Design the rear wing of a racing-car-style toy quadcopter. It is there for looks and must show on both sides of the canopy, whose half width falls from 12.9 mm at X -24 to 8.2 mm at X -32 (X forward from the midpoint between rotors, heights from the floor). The canopy holds it from above by two 1.4 mm pegs at (-29, ±5.1), on shoulders at 32.3 mm, and a canopy boss about 3.3 mm across passes it at (-26.5, 0). The canopy's rim is at 33.4 mm at X -23.8 and falls to 32.4 mm at X -36. Below, guard rings reach 29.8 mm, and the rear rotors, at (-34, ±34) with 26.5 mm radius, draw their air past it. It is glued in once and sees only knocks. 100,000 are needed yearly.

The wing lies over the rear rotors, so every bit of area costs lift. I keep it to two narrow swept blades, 51 mm across the tips, enough to stand well clear of the canopy. It is a 1.2 mm sheet of moulded ABS.

The middle is flat, with its underside at 31.1 mm, so its top meets the canopy's shoulders. From 6.5 mm out, each side rises at 10°, which lifts the tips away from the guard rings. The mould parts along this folded underside.

Two 1.7 mm holes take the pegs, which keep the wing straight to within 2° while the glue sets. A slot 3.6 mm wide, open at the front edge, clears the canopy's boss. Four low ribs on each side stand 0.3 mm proud as louvres.

The model, in FreeCAD:

```python
"""Wing."""

import math
import FreeCAD as App
import Part
from FreeCAD import Vector

BOSS = 3.2
PEG_HOLE = 1.7
CANOPY_SCREWS = [(44, 0), (-26.5, 0)]
WING = [(-24.3, 13.2), (-37.5, 26), (-43.2, 19.8), (-36.5, 7.3)]
WING_RADII = [0, 0.8, 0.8, -0.001]  # negative: an inner corner, which the taper rounds as it rises
WING_Z, WING_T, WING_FOLD, DIHEDRAL = 31.1, 1.2, 6.5, 10
WING_PEGS = [(-29, 5.1), (-29, -5.1)]
LOUVRES = [(-33, 10.2, 4), (-32.8, 13.5, 8.5), (-34.6, 16.8, 6.5), (-36.8, 20.1, 4.8)]  # x, y, length


def mirrored(half):
    """A closed outline from the corners of its +Y half."""
    return [*half, *((x, -y) for x, y in reversed(half))]


def slope(angle):
    return math.tan(math.radians(angle))


def wing_outline(z, inset):
    """The wing's rounded outline at height z, moved inwards by inset."""
    points = [Vector(x, y, z) for x, y in mirrored(WING)]
    radii = WING_RADII + WING_RADII[::-1]
    corners = []
    for i, (point, radius) in enumerate(zip(points, radii)):
        n1 = Vector(0, 0, 1).cross(point - points[i - 1]).normalize()
        n2 = Vector(0, 0, 1).cross(points[(i + 1) % len(points)] - point).normalize()
        diagonal = (n1 + n2) * (1 / (1 + n1.dot(n2)))
        if radius == 0:
            corners.append([point + diagonal * inset])
        else:
            centre = point + diagonal * radius
            middle = (n1 + n2).normalize()
            corners.append([centre - n * (radius - inset) for n in (n1, middle, n2)])
    edges = []
    for i, corner in enumerate(corners):
        if len(corner) == 3:
            edges.append(Part.Arc(*corner).toShape())
        following = corners[(i + 1) % len(corners)]
        edges.append(Part.LineSegment(corner[-1], following[0]).toShape())
    return Part.Wire(edges)


def wing_slab(low, high):
    """The wing's folded sheet, between two heights above its underside."""
    tip = WING[1][1] + 30
    fold = [(-tip, (tip - WING_FOLD) * slope(DIHEDRAL)), (-WING_FOLD, 0), (WING_FOLD, 0), (tip, (tip - WING_FOLD) * slope(DIHEDRAL))]
    points = [Vector(0, y, WING_Z + z + low) for y, z in fold]
    points += [Vector(0, y, WING_Z + z + high) for y, z in fold[::-1]]
    return Part.Face(Part.makePolygon(points + points[:1])).extrude(Vector(-80, 0, 0))


def slot(x, y, z, length, width, height):
    """An upright slot along X, centred on x, y, with its underside at z."""
    r = width / 2
    s = length / 2 - r
    a, b = Vector(x - s, y - r, z), Vector(x + s, y - r, z)
    c, d = Vector(x + s, y + r, z), Vector(x - s, y + r, z)
    outline = Part.Wire([
        Part.LineSegment(a, b).toShape(),
        Part.Arc(b, Vector(x + s + r, y, z), c).toShape(),
        Part.LineSegment(c, d).toShape(),
        Part.Arc(d, Vector(x - s - r, y, z), a).toShape(),
    ])
    return Part.Face(outline).extrude(Vector(0, 0, height))


wing = Part.makeLoft([wing_outline(WING_Z, 0), wing_outline(WING_Z + 6, 6 * slope(2))], True, True)
wing = wing.common(wing_slab(0, WING_T))

louvre_slab = wing_slab(WING_T / 2, WING_T + 0.3)
louvres = []
for x, y, length in LOUVRES:
    for side in (y, -y):
        louvres.append(slot(x, side, WING_Z, length, 1.3, 6).common(louvre_slab))
wing = wing.fuse(louvres).removeSplitter()

cuts = [Part.makeCylinder(PEG_HOLE / 2, WING_T + 2, Vector(x, y, WING_Z - 1)) for x, y in WING_PEGS]
cuts.append(slot(CANOPY_SCREWS[1][0] + 2, 0, WING_Z - 1, BOSS + 4.4, BOSS + 0.4, WING_T + 2))  # clears the canopy's rear boss
wing = wing.cut(cuts).removeSplitter()

result = wing
Part.show(result)
```
